A 60 g toy robot has to stand on these, sometimes on one toe, without its ankle giving way. Left and right together we need 200,000 a year.

Datum: ankle pin axis at the middle of the foot; toe toward +x, z up.

- The leg ends in a tongue 4.2 wide, centred on y 0, with an end radius of 2.9. Its eye runs free on the pin, so the grip must come from the foot.
- Pin: diameter 2, 8.5 long under a 3 x 0.6 head, knurl crests 2.1 over the first 1.9 mm. It must be fast in the foot.
- Room beside the foot: 4.6 toward the other leg and 5.2 outward, pin head included.
- The foot swings through 120 degrees.

In the car the feet show at the tail as pointed claws. A child may pull one with 67 N.

Standing on one toe sets the grip. The toe reaches x 14.2, so the moment is 0.59 N x 14.2 mm = 8.4 N mm.

The tongue runs in a slot right through the foot, with a cheek about 2.1 mm thick on each side. Toe and heel join the cheeks at both ends. A narrow land on each cheek, just behind the pin, brings the gap down to 3.96 mm, so each presses the tongue by 0.12 mm. I estimate 26 N mm when new, to be tested. Acetal is chosen because the cheeks stay bent for life, and even half that grip would do.

The foot is 8.8 mm wide, which leaves room outside for the pin's head. Its 2.03 mm bores hold the knurl. It is symmetrical, so one shape serves both legs.

The mould parts just above the sole. A blade on the core fills the slot, and two side pins form the bores. The toe is hollow underneath, and its stepped, bevelled top makes the claw. The faces of its two steps lean back by 0.05 mm over their 0.6 mm height, so the upper half of the mould draws straight up off them. Hooked forward by 0.1 and 0.2 mm instead, they would overhang by about 0.07 and 0.14 mm after rounding, and catch in it.

CAD program (OpenSCAD, mm):

```openscad
// Foot. Origin on the ankle pin, toe toward +x, sole down.

$fn = 96;

WALL = 1.6;
DRAFT = 0.6;
LEAD_IN = 0.3;
JOINT_PIN = 2;
FORK_PLAY = 0.03;
JOINT_FORK_D = JOINT_PIN + FORK_PLAY;
PINCH = 0.12;  // how far each cheek presses on the leg's tongue
TONGUE = 4.2;
FORK = 4.4;
FOOT_W = 8.8;
SOLE_Z = -7.3;
FOOT_SLOT_X = [-7, 4.9];
FOOT_LAND_X = [-2.4, -1.7];  // each cheek bears on the shin's tongue by a land behind the pin
FOOT_BEVELS = [[[13.9, -5.05], [10.3, -2.5]], [[10.9, -2], [8.5, -0.65]], [[8.6, -0.7], [5.5, 0.75]]];
FOOT_OUTLINE = [
    [14.6, SOLE_Z, 0.5], [13.3, -5.3], [13.25, -4.7, 0.3], [10.3, -2.5], [10.25, -1.9, 0.3],
    [8.5, -0.7, 5], [5.9, 0.6, 0.4], [4.4, 0.6], [3.2, 2.6, 3], [0, 4.3, 3],
    [-3.6, 2.2, 3], [-4.8, -4.2], [-11.5, -5.5, 0.5], [-11.5, SOLE_Z, 0.5]
];  // the toe's two step faces lean back, so that the mould draws upward

ARC_STEPS = 16;  // facets of each rounded corner
EPS = 0.01;
w = FOOT_W / 2;

// Corners are [u, v] or [u, v, radius], counterclockwise.
function radius(p) = len(p) > 2 ? p[2] : 0;
function point(p) = [p[0], p[1]];
function unit(v) = v / norm(v);
function left(v) = [-v[1], v[0]];
function way_in(c, i) = unit(point(c[i]) - point(c[(i + len(c) - 1) % len(c)]));
function way_out(c, i) = way_in(c, (i + 1) % len(c));

// The points of one corner, between the directions e and f of its edges.
function rounded(p, r, e, f) =
    let (turn = atan2(e[0] * f[1] - e[1] * f[0], e * f),
         s = sign(turn),
         centre = p - e * r * tan(abs(turn) / 2) + left(e) * r * s,
         start = atan2(e[1], e[0]) - 90 * s)
    [for (k = [0 : ARC_STEPS])
        let (a = start + turn * k / ARC_STEPS)
        centre + r * [cos(a), sin(a)]];

function outline(c) = [
    for (i = [0 : len(c) - 1])
        each radius(c[i]) > 0
            ? rounded(point(c[i]), radius(c[i]), way_in(c, i), way_out(c, i))
            : [point(c[i])]
];

// The corners with every edge moved inward by d; rounded corners are convex.
function inset(c, d) = [
    for (i = [0 : len(c) - 1])
        let (m = left(way_in(c, i)),
             n = left(way_out(c, i)),
             p = point(c[i]) + (m + n) * d / (1 + m * n),
             r = radius(c[i]))
        [p[0], p[1], r > 0 ? r - d : 0]
];

function oblong(u0, u1, v0, v1, r = 0) = [[u0, v0, r], [u1, v0, r], [u1, v1, r], [u0, v1, r]];

// A plan outline from its left half.
function both_sides(points) = [
    for (p = points) [p[0], -p[1], radius(p)],
    for (i = [len(points) - 1 : -1 : 0]) points[i]
];

// A side view, points (x, z), extruded to both sides of the middle.
module side_view(points, half_width) {
    rotate([90, 0, 0])
        linear_extrude(2 * half_width, center = true)
            polygon(outline(points));
}

// A prism on the sole plane that narrows upward.
module drafted(corners, length, angle = DRAFT) {
    low = outline(inset(corners, -EPS * tan(angle)));
    high = outline(inset(corners, length * tan(angle)));
    n = len(low);
    polyhedron(
        points = [
            for (p = low) [p[0], p[1], SOLE_Z - EPS],
            for (p = high) [p[0], p[1], SOLE_Z + length]
        ],
        faces = [
            [for (i = [0 : n - 1]) i],
            [for (i = [n - 1 : -1 : 0]) n + i],
            for (i = [0 : n - 1])
                let (j = (i + 1) % n)
                each [[j, i, n + i], [j, n + i, n + j]]
        ]
    );
}

module bevel(ends) {
    hull()
        polyhedron(
            points = [
                for (e = ends, t = [[w - 0.9, 0.3], [w + 0.3, 0.3], [w + 0.3, -0.9]])
                    [e[0], t[0], e[1] + t[1]]
            ],
            faces = [[0, 1, 2], [5, 4, 3], [1, 0, 3, 4], [2, 1, 4, 5], [0, 2, 5, 3]]
        );
}

// The lead-in of a bore that runs in from the +y cheek.
module countersink(bore) {
    translate([0, w + LEAD_IN, 0])
        rotate([90, 0, 0])
            cylinder(h = 7 * LEAD_IN / 3, r1 = bore / 2 + 2 * LEAD_IN, r2 = bore / 2 - LEAD_IN / 3);
}

module body() {
    // bevelled edges, a notch in the toe cap and the tooth on the instep
    difference() {
        intersection() {
            side_view(FOOT_OUTLINE, w + 0.1);
            drafted(oblong(-13, 16, -w - 0.05, w + 0.05), 13);
        }
        for (side = [0, 1])
            mirror([0, side, 0])
                for (ends = FOOT_BEVELS)
                    bevel(ends);
        translate([0, 0, -2.7])
            linear_extrude(3)
                polygon([[11, -2], [11, 2], [9.4, 1.4], [9.4, -1.4]]);
    }
    side_view([[5.2, 0], [7.2, -0.3], [6.2, 0.85], [5.2, 0.8]], 1);
}

// fork for the shin's tongue
module fork() {
    x0 = FOOT_LAND_X[0];
    x1 = FOOT_LAND_X[1];
    gap = FORK / 2 + 0.1;
    land = TONGUE / 2 - PINCH - SOLE_Z * tan(0.5);
    drafted(both_sides([
        [FOOT_SLOT_X[0], gap], [x0 - 0.5, gap], [x0, land],
        [x1, land], [x1 + 0.5, gap], [FOOT_SLOT_X[1], gap, 0.8]
    ]), 13, 0.5);
}

// the hollow under the toe, with a sloping roof
module hollow() {
    intersection() {
        drafted(oblong(6.3, 12, WALL - w, w - WALL, 0.5), 8, 1);
        translate([6.3, 0, -1.4])
            rotate([0, atan(0.78), 0])
                translate([-10, -w, -20])
                    cube([20, 2 * w, 20]);
    }
}

difference() {
    body();
    fork();
    hollow();
    rotate([90, 0, 0])
        cylinder(h = 2 * (w + 1), d = JOINT_FORK_D, center = true);
    for (side = [0, 1])
        mirror([0, side, 0])
            countersink(JOINT_FORK_D);
}
```
